- Closes a robot vacuum's spur gearbox from above, steadies its shafts and keeps the gears down.
- Datum: output shaft at (0, 0); z = 0 on the gearbox floor, which extends 17 mm round all axes.
- Output shaft: 3 mm, top at z = 22.9, gear hub to 19.4.
- Fixed 2 mm pins, top and gear hub: (28, 0), 22.6 and 19.4; (0, 18), 19.2 and 16.4; (0, 36), 15.8 and 13.
- Gears reach 14.5 mm from their axes. Motor pinion at (0, 54), top 14.1.
- Pulleys at (0, 0) and (28, 0): radius 11, top 20.9, open above the gear hubs within radius 7.3. Belts, 2 mm thick at z = 18.8, leave at 155° and 33°. The gearbox floor carries wall pieces under them, 24.6 mm wide, up to z = 17.
- Bosses for 2.2 mm screws, 4.7 mm in diameter, top 4.4: (-19, -10.5), (43.5, -14.8), (±21.5, 28.5).
- Ceiling: z = 24.4; 21.3 beyond y = 65.
- Tooth force up to 9 N; 175 rpm at the output.
- 50,000 a year.

Four shaft ends need an upper bearing, so I mould the cover in acetal and let it be the bearing itself. The bores are 3.15 mm for the turning shaft and 2.2 mm for the pins. Each sits in a boss that ends 0.3 mm above its gear's hub, which keeps the gears in mesh.

The hood has 1.6 mm walls and two heights. Over the pulleys it is 22.8 mm high, which leaves 0.3 mm above them. Beyond y = 28 nothing stands as high, so it drops to 16.6 and stays well clear of the lower ceiling.

The belts are laid on before the cover. Its two windows are therefore open down to its foot, and it can be lowered over them. The mould's core forms them without slides, and the gearbox's own wall pieces close what lies under the belts.

Four lugs fit over the screw bosses.

The model, in CadQuery:

```python
"""Gearbox cover. x and y start at the output shaft; the gearbox floor, the brief's z = 0, lies at z = 43.6 here."""

import cadquery as cq
from math import atan2, cos, degrees, radians, sin, tan

SIDES = (-1, 1)
THIN = 1.6
DRAFT = 1
SMALL_SCREW = (2.2, 6.5)
TURRET_Y = -80
DRUM_TOP = 42
SHAFT_D = 3
PIN_D = 2
PLAY = 0.2
BEARING_PLAY = 0.15
MODULE = 0.5
PINION = 16
WHEEL = 56
CENTRES = MODULE * (PINION + WHEEL) / 2
SECOND_AT, FIRST_AT, MOTOR_AT, REVERSE_AT = (0, CENTRES), (0, 2 * CENTRES), (0, 3 * CENTRES), (MODULE * WHEEL, 0)
MOTOR_Z = 48
GEAR_STEP = 3.4
CLUSTER_H = 6.6
PULLEY_HUB_H = 6.2
BELT_Z = 62.4
FIRST_Z, SECOND_Z, OUTPUT_Z = (MOTOR_Z + THIN + 0.4 + k * GEAR_STEP for k in range(3))
CASE_HALF, CASE_TOP, HOOD_TOP, HOOD_END, LUG_Z = 17, 60.2, 66.4, 28, 48
COVER_BEARINGS = [((0, 0), OUTPUT_Z + PULLEY_HUB_H, HOOD_TOP, SHAFT_D + BEARING_PLAY), (REVERSE_AT, OUTPUT_Z + PULLEY_HUB_H, HOOD_TOP, PIN_D + PLAY),
                  (SECOND_AT, SECOND_Z + CLUSTER_H, HOOD_TOP, PIN_D + PLAY), (FIRST_AT, FIRST_Z + CLUSTER_H, CASE_TOP, PIN_D + PLAY)]  # place, top of the hub, top of the roof, bore
CASE_LUGS = [((-19, -10.5), 29), ((43.5, -14.8), 136), ((-21.5, 28.5), 0), ((21.5, 28.5), 180)]  # place, way to the wall
DRIVE_PULLEY_R = 10
BRUSH_X = 97.5
BRUSH_Y = -34.5


def lean(height, angle=DRAFT):
    return abs(height) * tan(radians(angle))


def polar(r, angle):
    return r * cos(radians(angle)), r * sin(radians(angle))


def clearance(screw):
    return screw[0] + 0.3


def revolved(at, *points):
    """Revolves (radius, height) points about the upright axis through at."""
    return cq.Workplane("XZ", origin=(*at, 0)).polyline(points).close().revolve(360, (0, 0, 0), (0, 1, 0))


def case_plan(inset, z):
    half = CASE_HALF - inset
    reverse_x, motor_y = REVERSE_AT[0], MOTOR_AT[1]
    return (
        cq.Workplane("XY", origin=(0, 0, z))
        .moveTo(-half, 0)
        .threePointArc(polar(half, 225), (0, -half))
        .lineTo(reverse_x, -half)
        .threePointArc((reverse_x + half, 0), (reverse_x, half))
        .lineTo(half, half)
        .lineTo(half, motor_y)
        .threePointArc((0, motor_y + half), (-half, motor_y))
        .close()
    )


def belt_heading(side):
    """Start and angle of the line between a belt's pulleys, from the output shaft's axis."""
    x, y = (0, 0) if side < 0 else REVERSE_AT
    dx, dy = side * BRUSH_X - x, BRUSH_Y - TURRET_Y - y
    return (x, y), degrees(atan2(dy, dx))


def belt_window(side):
    start, angle = belt_heading(side)
    foot = DRUM_TOP + THIN
    return (
        cq.Workplane("XY", origin=(20, 0, foot))
        .rect(26, 2 * (DRIVE_PULLEY_R + 2.6))
        .extrude(BELT_Z + 1.8 - foot, taper=DRAFT)
        .rotate((0, 0, 0), (0, 0, 1), angle)
        .translate((*start, 0))
    )


def cover_body(inset):
    """A hood over the pulleys; toward the motor it steps down."""
    foot = DRUM_TOP + THIN
    y0, y1 = HOOD_END - inset, 2 * MOTOR_AT[1]
    step = (
        cq.Workplane("XY", origin=(0, (y0 + y1) / 2, 0))
        .rect(4 * CASE_HALF, y1 - y0)
        .extrude(HOOD_TOP - CASE_TOP + inset, taper=DRAFT)
        .mirror("XY")
        .translate((0, 0, HOOD_TOP))
    )
    return case_plan(inset, foot).extrude(HOOD_TOP - inset - foot, taper=DRAFT).cut(step)


def make_gearbox_cover():
    foot = DRUM_TOP + THIN
    cover = cover_body(0)
    for (x, y), way in CASE_LUGS:
        dx, dy = polar(3.1, way)
        lug = cq.Workplane("XY", origin=(x + dx, y + dy, foot)).slot2D(14, 7.8, way).extrude(LUG_Z + THIN - foot, taper=DRAFT)
        cover = cover.union(lug)
    cover = cover.cut(cover_body(THIN))
    screw_r = clearance(SMALL_SCREW) / 2
    for at, _ in CASE_LUGS:
        cover = cover.cut(revolved(at, (0, foot), (2.5, foot), (2.4, LUG_Z), (screw_r, LUG_Z), (screw_r, LUG_Z + THIN), (0, LUG_Z + THIN)))
    for side in SIDES:
        cover = cover.cut(belt_window(side))
    # upper bearings, which also keep the gears down
    for at, hub, top, d in COVER_BEARINGS:
        z = hub + 0.3
        boss = revolved(at, (0, top - THIN), (3, top - THIN), (2.9, z), (0, z))
        # chamfered mouth, straight land, then a bore that widens toward the roof
        bore = revolved(at, (0, z), (d / 2 + 0.5, z), (d / 2, z + 0.5), (d / 2, z + 2.5),
                        (d / 2 + lean(top - z - 2.5, 0.6), top), (0, top))
        cover = cover.union(boss).cut(bore)
    return cover


result = make_gearbox_cover()
```
